Between a steel stator tooth and its coil we need insulation that also shapes the winding. One piece goes on from each end of the stack; 144,000 a year.

From the motor's axis, the tooth runs from the back of its tip at 15.7 mm to the yoke at 21.4 mm. It is 4.8 mm wide and the stack is 22 mm long. The next teeth stand 40° away, so stay inside ±20°, and within 24.5 mm radius beyond the stack's end.

The coil has 126 turns of 0.28 mm wire, wound by machine, and reaches 145 °C. Its two ends must finish on 1 mm pins, 7.5 long, with a 1.08 mm knurl, 22.7 mm out along the tooth and 3.6 mm apart. A ring-shaped circuit board drops over the pins and rests 5.5 mm above the stack. Everything is potted in epoxy afterwards.

At 145 °C, with thin walls and a wire pulled tight round them, I choose PPS-GF40, injection moulded.

The piece is half a bobbin. Two skirts line the slots for 10.7 mm, so a pair leaves 0.6 mm in the middle of the stack for its tolerance, which the potting fills. Walls are 1 mm. A rounded bridge, 1.2 mm high, carries the wire over the stack's end without a sharp bend.

Cheeks 11 mm wide at the tip and 14.5 mm at the yoke hold the winding and stay inside the 20° lines. Both are 5.5 mm high, so the board lies on them.

Behind the outer cheek a 3.6 mm high block takes the two pins, pressed 2.8 mm deep. Two slots lead the wire's start and end out to them. The same piece serves both ends of the tooth, with the front one's pin holes left empty, which saves a second mould.

The part in CadQuery (millimetres):

```python
"""Tooth insulator. Half a bobbin: z = 0 lies on the stack's end, and two skirts line the slots. The rear one of each tooth takes two pins."""

import math
import cadquery as cq

EDGE_BREAK = 0.15
TOOTH_WIDE = 4.8
TIP_BACK = 15.7
YOKE_FACE = 21.4
INSULATOR_WALL, INSULATOR_DRAFT, INSULATOR_CORNER, CHEEK_ROOT = 1, 0.5, 0.4, 0.3
INSULATOR_SKIRT, INSULATOR_BRIDGE, INSULATOR_HIGH = 10.7, 1.2, 5.5
INSULATOR_INNER, INSULATOR_OUTER = 11, 14.5  # widths of its two cheeks
BLOCK_TO, BLOCK_WIDE, BLOCK_HIGH = 24.1, 6.6, 3.6  # the terminal block on its outer cheek
WIRE_SLOT_AT, WIRE_SLOT_WIDE, WIRE_SLOT_FLOOR = 2.8, 1.4, 1.6
TERMINAL_D = 1
TERMINAL_DEEP = 2.8
TERMINAL_AT = 22.7
TERMINAL_APART = 3.6


def lean(depth, angle):
    """How far a drafted wall leans over its depth."""
    return depth * math.tan(math.radians(angle))


def outline(corners, rounded, radius):
    """A sketch through corners (x, y), with the rounded ones filleted."""
    return cq.Sketch().polygon([*corners, corners[0]]).vertices(rounded).fillet(radius).reset()


COIL_FROM, COIL_TO, COIL_CORE = TIP_BACK + INSULATOR_WALL, YOKE_FACE - INSULATOR_WALL, TOOTH_WIDE + 2 * INSULATOR_WALL
BRIDGE_R = INSULATOR_BRIDGE - 0.1
CHEEKS = [(TIP_BACK, INSULATOR_INNER), (COIL_TO, INSULATOR_OUTER)]
BLOCK_FROM = COIL_TO + INSULATOR_WALL / 2
TERMINALS = [(TERMINAL_AT, side * TERMINAL_APART / 2) for side in (-1, 1)]

skirt = [(TIP_BACK, TOOTH_WIDE / 2), (YOKE_FACE, TOOTH_WIDE / 2), (YOKE_FACE, INSULATOR_OUTER / 2), (COIL_TO, INSULATOR_OUTER / 2),
         (COIL_TO, COIL_CORE / 2), (COIL_FROM, COIL_CORE / 2), (COIL_FROM, INSULATOR_INNER / 2), (TIP_BACK, INSULATOR_INNER / 2)]
slim = lean(INSULATOR_SKIRT, INSULATOR_DRAFT)
ways = [(1, 1), (-1, 1), (-1, -1), (1, -1), (1, -1), (-1, -1), (-1, -1), (1, -1)]
tip = [(x + i * slim, y + j * slim) for (x, y), (i, j) in zip(skirt, ways)]


def is_root(edge):
    """Whether an edge is a sharp inside one, where the coil's core meets a cheek."""
    middle = edge.Center()
    return (
        min(abs(middle.x - COIL_FROM), abs(middle.x - COIL_TO)) < slim
        and abs(middle.y) < COIL_CORE / 2 + 0.01
        and abs(middle.z) > 0.01
        and middle.z < INSULATOR_BRIDGE + 0.01
    )


insulator = (
    cq.Workplane("XY")
    .placeSketch(
        outline(skirt, "<Y", INSULATOR_CORNER),
        outline(tip, "<Y", INSULATOR_CORNER).moved(cq.Location((0, 0, -INSULATOR_SKIRT))),
    )
    .loft(ruled=True)
)
insulator = insulator.mirror("XZ", union=True)

for x, wide in CHEEKS:
    cheek = (
        cq.Workplane("XY")
        .center(x + INSULATOR_WALL / 2, 0)
        .rect(INSULATOR_WALL, wide)
        .extrude(INSULATOR_HIGH, taper=INSULATOR_DRAFT)
    )
    insulator = insulator.union(cheek)

bridge = [(-COIL_CORE / 2, 0), (COIL_CORE / 2, 0), (COIL_CORE / 2, INSULATOR_BRIDGE), (-COIL_CORE / 2, INSULATOR_BRIDGE)]
insulator = insulator.union(
    cq.Workplane("YZ", origin=(COIL_FROM - INSULATOR_WALL / 2, 0, 0))
    .placeSketch(outline(bridge, ">Y", BRIDGE_R))
    .extrude(COIL_TO - COIL_FROM + INSULATOR_WALL)
)
insulator = insulator.edges().filter(is_root).fillet(CHEEK_ROOT)

block = (
    cq.Workplane("XY")
    .center((BLOCK_FROM + BLOCK_TO) / 2, 0)
    .rect(BLOCK_TO - BLOCK_FROM, BLOCK_WIDE)
    .extrude(BLOCK_HIGH, taper=INSULATOR_DRAFT)
)
insulator = insulator.union(block)

# slots that lead the wire's start and end to the pins
slot_top = WIRE_SLOT_WIDE + 2 * lean(INSULATOR_HIGH, INSULATOR_DRAFT)
for side in (-1, 1):
    slot = (
        cq.Workplane("XY", origin=(BLOCK_FROM, side * WIRE_SLOT_AT, WIRE_SLOT_FLOOR))
        .rect(WIRE_SLOT_WIDE, WIRE_SLOT_WIDE)
        .workplane(offset=INSULATOR_HIGH)
        .rect(slot_top, slot_top)
        .loft(ruled=True)
    )
    insulator = insulator.cut(slot)

insulator = (
    insulator.copyWorkplane(cq.Workplane("XY", origin=(0, 0, BLOCK_HIGH)))
    .pushPoints(TERMINALS)
    .cskHole(TERMINAL_D, TERMINAL_D + 2 * EDGE_BREAK, 60, TERMINAL_DEEP)
)

result = insulator
```
